- Rear half of a small camera head that is tilted by hand, from level to 90° down.
- Datum: middle of the tilt axis; x along it, z forward along the line of sight, y up.
- Front half: meets this part at z 0, with pilot holes for 1.4 mm screws at x ±6, 6 mm deep.
- Bearings: grooves for 4 mm stubs in two cheeks whose faces stand at x ±9.8; the grooves end at x ±11.3. A 4 x 1 mm rubber ring goes on each stub.
- The tray below is hollowed to a radius of 7.8 mm round the axis. Its floor lies 5.4 mm under the axis and must stop the head at level. Its front wall stands 8 mm behind the axis, and is notched above the floor to x ±6.7.
- Hull: its chin slopes down aft at 20.5° over the head, and passes 8.24 mm from the axis.
- Camera module: 8 x 8 mm, rear face at z 2, glued to the front half; it must not be pushed back. Its flat cable leaves aft at every tilt without a crease.
- 100,000 a year, dry use.

Splitting the head on its own axis lets each half be pulled along the line of sight, stubs included. This half is ABS with a 1.15 mm wall.

The barrel's radius is 7.6 mm, 0.2 mm inside the tray's hollow. Its ends stand at x ±9, which leaves 0.8 mm for each 1 mm ring. The half stubs reach x ±11.1.

Two screws enter from behind. Their heads sink into 3 mm bores and clamp 1.2 mm of plastic, so 4.8 mm of a 6 mm screw holds in the front half.

A window 6.8 mm wide runs from just above the axis down across the back. The cable can shift in it as the head turns, and bends only gently. A rib ends 0.3 mm behind the module and backs it if the glue lets go. Two small lugs, 5.4 mm below the axis, land on the tray's floor when the camera is level. They reach 8.5 mm from the axis, so they swing through the notch in the tray's wall, and at 90° down they stay 0.16 mm clear of the hull's chin.

CAD program (CadQuery, mm):

```python
"""Camera back."""

import math
import cadquery as cq

WALL, THIN, DRAFT, GAP = 1.2, 1.0, 1.0, 0.2  # hull wall, wall of small cases, draft, running gap
TILT_Z = 17
SMALL = (1.4, 1.1, 1.7, 3.0, 3.2)
BARREL_R, BARREL_HALF, STUB_D, HEAD_SCREW_X = 7.6, 9, 4, 6
HEAD_WALL, CABLE_HALF, LEVEL_STOP = 1.15, 3.4, (4.2, 6.2)  # with the window for the flat cable, and the lugs beside it
TRAY_Z = (10.4, TILT_Z)
CHEEK_X = (BARREL_HALF + 0.8, 13.8)
GROOVE_DEPTH = 1.5


def tan(a):
    return math.tan(math.radians(a))


def drafted(x0, x1, y0, y1, z0, z1, draft=DRAFT, inset=0):
    """An oblong, less the inset, carried from z0 to z1 and narrowing by the draft."""
    low, high = sorted((z0, z1))
    a, b = [2 * (inset + abs(z - z0) * tan(draft)) for z in (low, high)]
    return (
        cq.Workplane("XY", origin=((x0 + x1) / 2, (y0 + y1) / 2, low))
        .rect(x1 - x0 - a, y1 - y0 - a)
        .workplane(offset=high - low)
        .rect(x1 - x0 - b, y1 - y0 - b)
        .loft(ruled=True)
    )


def rib(x0, x1, y0, y1, root, tip):
    """A rib that has these sizes at its tip."""
    return drafted(x0, x1, y0, y1, tip, root, -0.6)


def about(middle, width):
    return middle - width / 2, middle + width / 2


def block(x0, x1, y0, y1, z0, z1):
    return cq.Workplane("XY", origin=(x0, y0, z0)).box(x1 - x0, y1 - y0, z1 - z0, centered=False)


def posts(d, root, tip, draft=0.6):
    """Round posts or core pins along z at the head's screws, d across at their tips."""
    return (
        cq.Workplane("XY", origin=(0, 0, root))
        .pushPoints([(HEAD_SCREW_X, 0), (-HEAD_SCREW_X, 0)])
        .circle(d / 2 + (tip - root) * tan(draft))
        .extrude(tip - root, taper=draft)
    )


def barrel(inset):
    """Half of the camera's barrel, behind its axis."""
    return (
        cq.Workplane("YZ")
        .circle(BARREL_R - inset)
        .extrude(BARREL_HALF + 1, both=True)
        .intersect(drafted(-BARREL_HALF, BARREL_HALF, -12, 12, 0, -9, DRAFT, inset))
    )


def head_half():
    stubs = (
        cq.Workplane("YZ")
        .moveTo(-STUB_D / 2, 0)
        .threePointArc((0, -STUB_D / 2), (STUB_D / 2, 0))
        .close()
        .extrude(CHEEK_X[0] + GROOVE_DEPTH - GAP, both=True)
    )
    return barrel(0).union(stubs).cut(barrel(HEAD_WALL))


def cable_window():
    """It spans the barrel's back, so that the flat cable leaves aft at every tilt, and bends only gently, near the axis"""
    return drafted(-CABLE_HALF, CABLE_HALF, -BARREL_R - 2, 2.2, -1.8, -BARREL_R - 1, -3)


inside = posts(SMALL[3] + 1.9, -BARREL_R, 0).intersect(barrel(THIN / 2))
floor = TILT_Z - TRAY_Z[0] - WALL
stop = block(*LEVEL_STOP, -floor, WALL - floor, -6.6, -5.2)

back = (
    head_half()
    .union(inside)
    .union(rib(-2.2, 2.2, *about(3.4, WALL), -6.4, 1.7))  # backs the camera module
    .union(stop)  # they meet the tray when the camera is level
    .union(stop.mirror("YZ"))
    .cut(posts(SMALL[3], -BARREL_R - 1, -WALL))
    .cut(posts(SMALL[2], -WALL, 0, 0))
    .cut(cable_window())
)

result = back
```
